- Job: holds the small gearmotor that turns a sewer camera about its roll axis, with its pinion in mesh.
- Datum: the hub face it stands on, on the roll axis; z ahead.
- Hub: M2.5 threads at (26, ±15), each with a 4 mm dowel sleeve standing 2.5 mm proud.
- Motor: axis at (27.5, 0), front face at z = 5, body 10 mm in x and 12 in y, behind that face. Boss 4 mm across and 0.7 high, M1.6 threads at y = ±4.5, screw heads 1.6 mm high.
- Pinion on its shaft: 10 mm across, from z = 8.3.
- Fixed gear on the axis: 40 mm across up to z = 8, then 47 mm.
- Housing wall: 34.5 mm radius. The motor's wires must pass forward.
- Load: 46 N at the teeth when the drive slips.
- Dry, inside the sealed camera.
- 150 a year.

Height is short here. Between the motor's face at z = 5 and the pinion at z = 8.3 must go the shelf and two screw heads of 1.6 mm. A 1.5 mm shelf leaves 0.2 mm under the pinion; one of 2 mm would touch it.

So thin a shelf must be short. The mount is a bridge: two feet stand outside y = ±11.5 and the shelf spans the 23 mm between them, with the motor hanging below. The 46 N at the teeth goes straight into the feet.

The mesh depends on where the mount sits, so two dowel sleeves round the M2.5 screws locate it, in 4 mm counterbores from below. The screws only clamp.

The outer edge follows the housing at 33.8 mm radius, 0.7 mm clear, and the inner edge stays 2 mm off the fixed gear's hub. A slot through the shelf passes the wires. The piece is milled from aluminium bar and left bare, as it stays dry.

The part in CadQuery (millimetres):

```python
"""Roll motor mount."""

import cadquery as cq

CAMERA_R = 41
HUB_END = 99
ROLL_MOTOR_Z = 104
FINE_MODULE = 0.5
PINION_TEETH = 18
ROLL_TEETH = 92
ROLL_CENTRES = FINE_MODULE * (PINION_TEETH + ROLL_TEETH) / 2
SHELF_T = 1.5
SMALL_MOTOR_SCREWS, MOUNT_SCREWS = [(0, 4.5), (0, -4.5)], [(26, 15), (26, -15)]
FORK_POCKET_R = 34.5
CLEARANCE = {1.6: 1.8, 2: 2.4, 2.5: 2.9, 3: 3.4, 4: 4.5, 5: 5.5, 6: 6.6, 8: 9}  # ISO 273, medium


height = ROLL_MOTOR_Z - HUB_END
top = cq.Workplane("XY", origin=(0, 0, height + SHELF_T))
outline = (
    cq.Workplane("XY")
    .center(32, 0)
    .rect(20, 38)
    .extrude(height + SHELF_T)
    .edges("|Z")
    .fillet(2)
)
mount = (
    cq.Workplane("XY")
    .circle(FORK_POCKET_R - 0.7)
    .extrude(height + SHELF_T)
    .intersect(outline)
    .cut(cq.Workplane("XY").box(2 * CAMERA_R, 23, height, centered=(True, True, False)))
    .copyWorkplane(top)
    .pushPoints([(32.5, 8.8)])
    .slot2D(14, 4)
    .cutBlind(-SHELF_T)
    .pushPoints([(ROLL_CENTRES, 0)])
    .hole(4.1)
    .pushPoints([(ROLL_CENTRES, y) for _, y in SMALL_MOTOR_SCREWS])
    .hole(CLEARANCE[1.6])
    .pushPoints(MOUNT_SCREWS)
    .hole(CLEARANCE[2.5])
    .copyWorkplane(cq.Workplane("XY"))
    .pushPoints(MOUNT_SCREWS)
    .circle(4 / 2)
    .cutBlind(3.2)
)

result = mount
```
